One motor's speed controller sits in the closed belly of a small drone and must lose its heat to the air outside. This part closes the belly's opening beneath it and carries it. Twelve are needed a year. Positions are from the middle of the opening, x across and y forward, in mm.

- Seat: a recess 38.4 × 44.4 with 5.2 corner radii; inside its ledge the opening is 34 × 40.
- Two bosses, 5.6 across, at (0, 18.5) and (0, −18.5), piloted for 2.2 tapping screws.
- Controller: 28 across × 14 along, 9 g, centred, held by heat-conducting tape. It carries 15 A for three minutes of hover and 27 A at full throttle.
- Warm air from the bay must also get out here.
- It comes off from below, with the controller on it.
- Outside air, dry, 0 to 40 °C.

The heat enters over 28 × 14 mm and has to spread before the air takes it, so the plate must conduct. Aluminium 5052 conducts some 500 times better than a printed nylon lid would.

The load is only a 9 g controller, so 1 mm sheet is stiff enough across a 34 mm opening. Flat sheet cut by laser needs no tool. The outline is 38 × 44 mm with 5 mm corners, which leaves 0.2 mm all round in the recess and rests on a 2 mm ledge.

Two 2.5 mm holes clear the screws. Two slots of 12 × 3 mm let the bay's air out. They lie side by side 13 mm behind the middle: 4.5 mm clear of the controller's edge, and just ahead of the rear boss, so nothing covers them. The metal under the controller stays whole.

The model, in OpenSCAD:

```openscad
// Cooling plate. Shuts the belly's opening, and passes the speed controller's heat to the outside air; the bay's air leaves by its slots.

$fn = 96;

cooler = [38, 44, 1];
cooler_corner = 5;
cooler_screws = [[0, 18.5], [0, -18.5]];
cooler_hole = 2.5;
cooler_vents = [[9.5, -13], [-9.5, -13]];
cooler_vent = [12, 3];

module rounded_rectangle(size, r) {
    offset(r = r)
        square([size[0] - 2 * r, size[1] - 2 * r], center = true);
}

module slot(size) {
    hull()
        for (side = [-1, 1])
            translate([side * (size[0] - size[1]) / 2, 0])
                circle(d = size[1]);
}

linear_extrude(height = cooler[2])
    difference() {
        rounded_rectangle(cooler, cooler_corner);
        for (at = cooler_screws)
            translate(at)
                circle(d = cooler_hole);
        for (at = cooler_vents)
            translate(at)
                slot(cooler_vent);
    }
```
